This cross member ties the two side plates of a massage chair's body together at their lower front corners, and holds the bottom of a cover that keeps hands out of the mechanism. Take as datum the point midway between the plates, level with their lower front corners. The plates are 5 mm mild steel. Their outer faces lie 200 mm to each side, and their lower edges run level for 32 mm backward from the front. The cover, 3 mm thick, stands against the plane of the plates' front edges; its two M4 screws come in from the front, 15 mm below the datum and 150 mm to each side. Allow for a knee that pushes with 300 N at the middle. The chair stands indoors; 1,500 a year.

The plates offer a level edge of 32 mm, so a 30 mm square tube fits under them and can be welded there. I saw it from S235 tube with a 2.5 mm wall, 400 mm long, flush with the plates' outer faces.

A push of 300 N at mid-span gives 300 x 400 / 4 = 30 N m. With its round corners the tube has a section modulus of about 2,140 mm³, so the stress is 14 MPa. Strength doesn't set the wall; the screws do. At 2.5 mm an M4 thread gets three and a half turns, enough for a cover, and no nuts have to be held inside a closed tube.

The two threaded holes go through the front wall only, at mid-height and 150 mm either side of the middle. The tube is coated with the frame.

The part in FreeCAD (millimetres):

```python
"""Belly tube. x runs backward, y up and z toward the sitter's left; the origin is the middle of the tube's right-hand end, 200 to the right of the datum, 15 behind it and 15 below."""

import FreeCAD as App
import Part
from FreeCAD import Vector

KNEE_WALL = 2.5
PLATE_X = 195
PLATE_T = 5
KNEE_TUBE = 30
FRONT_SCREW_X = 150


def rounded_bar(size, radius, length):
    bar = Part.makeBox(size, size, length, Vector(-size / 2, -size / 2, 0))
    corners = [e for e in bar.Edges if e.BoundBox.ZLength > length / 2]
    return bar.makeFillet(radius, corners)


def square_tube(size, wall, length):
    outside = rounded_bar(size, wall + 2, length)
    inside = rounded_bar(size - 2 * wall, 2, length)
    return outside.cut(inside)


tube = square_tube(KNEE_TUBE, KNEE_WALL, 2 * (PLATE_X + PLATE_T))
for side in (-1, 1):
    start = Vector(-KNEE_TUBE / 2, 0, PLATE_X + PLATE_T + side * FRONT_SCREW_X)
    tube = tube.cut(Part.makeCylinder(2, 2 * KNEE_WALL, start, Vector(1, 0, 0)))

result = tube
Part.show(result)
```
